This part ties the middle tine of a grab's jaw to an outer tine and to the cross tube behind them, so that the tines share their loads. There is one on each side of the middle tine.

Measure from the tube's axis toward the tips, and sideways from the jaw's centre plane.

- Tube: 90 mm in diameter.
- Middle tine: its flank lies 15 mm from the centre plane. Outer tine: its inner face is at 205 mm.
- Levers 15 mm thick meet the underside and end 95 mm from the tube's axis. One is centred at 107.5 mm on both sides of the jaw; on one side there is another at 28.5 mm.
- Load: up to 22 kN at the middle tine's tip, about 690 mm from the tube's axis, and side knocks while sorting.
- Soil should fall through; weight counts.
- 300 a year.

The seams need plate along the tube and along both tines, but nothing needs it in the open field between the tines. So the front edge is an arch. It saves weight and lets soil through.

The arch is deepest 130 mm from the tube's axis, in line with the lever at 107.5 mm. That leaves a strip 85 mm deep in front of the tube, and 35 mm of plate beyond the lever's end for its weld.

An arm runs along the middle tine to 318 mm, which gives 273 mm of seam on the tine that may meet an obstacle alone. Along the outer tine 179 mm is enough to pass the shared load on. The bottom of the arch has a 42 mm radius and the arms' free corners are rounded, so the open edge has no notch to start a crack. The arms end square on the tines, though, and there the seam's end is a notch that side knocks pull at. Carry the weld round each arm's end, with no start or stop there.

It is plasma cut from 15 mm S355, an easy steel to weld to both the tube and harder tines.

CAD program (build123d, mm):

```python
"""Arched web. x runs from the tube's axis toward the tips, y from the middle tine to an outer one."""

import math
from build123d import *

WIDTH = 476
SEAT_LEAD = 0.5
WEB_T = 15
TINE_T = 15
MIDDLE_T = 30
KEEPER_T = 18
WIDE_Y = WIDTH / 2 - KEEPER_T - TINE_T  # inner face of the outer tines
TUBE_D = 90
PRONG, PRONG_W, WEB_ARCH, WEB_WING = 318, 17, (172, 108, -42), 224


def outline(rows):
    """The face inside a row of circles, joined by their tangents."""
    ways = [math.atan2(b[1] - a[1], b[0] - a[0]) - math.asin((b[2] - a[2]) / math.dist(a[:2], b[:2])) for a, b in zip(rows, rows[1:] + rows[:1])]
    on = lambda row, way: (row[0] + row[2] * math.sin(way), row[1] - row[2] * math.cos(way))
    edges = []
    for k, row in enumerate(rows):
        before, after = ways[k - 1], ways[k]
        if row[2]:
            turn = (after - before) % math.tau if row[2] > 0 else -((before - after) % math.tau)
            edges.append(Edge.make_three_point_arc(on(row, before), on(row, before + turn / 2), on(row, after)))
        edges.append(Edge.make_line(on(row, after), on(rows[(k + 1) % len(rows)], after)))
    return Face(Wire(edges))


def plate(rows, thickness, holes=(), bores=()):
    """A cut plate about z = 0. holes and bores are (x, y, diameter); bores have a lead-in on both sides."""
    with BuildPart() as piece:
        with BuildSketch() as profile:
            add(outline(rows))
            for x, y, d in holes:
                with Locations((x, y)):
                    Circle(d / 2, mode=Mode.SUBTRACT)
        extrude(profile.sketch, amount=thickness / 2, both=True)
        for x, y, d in bores:
            with Locations((x, y, -thickness / 2)):
                add(turned(bore_with_leads(d, thickness)), mode=Mode.SUBTRACT)
    return piece.part


def bore_with_leads(d, length):
    return [(0, 0), (d + 2 * SEAT_LEAD, 0), (d, SEAT_LEAD), (d, length - SEAT_LEAD), (d + 2 * SEAT_LEAD, length), (0, length)]


def turned(points):
    """A solid of revolution about z, from its half section as (diameter, z)."""
    with BuildPart() as piece:
        with BuildSketch(Plane.XZ) as section:
            Polygon(*[(d / 2, z) for d, z in points], align=None)
        revolve(section.sketch, Axis.Z)
    return piece.part


root, inner, outer = TUBE_D / 2, MIDDLE_T / 2, WIDE_Y
rows = [(root, inner, 0), (PRONG, inner, 0), (PRONG - 8, inner + PRONG_W - 8, 8), WEB_ARCH, (WEB_WING - 6, outer - 16, 6), (WEB_WING, outer, 0), (root, outer, 0)]

result = plate(rows, WEB_T)
```
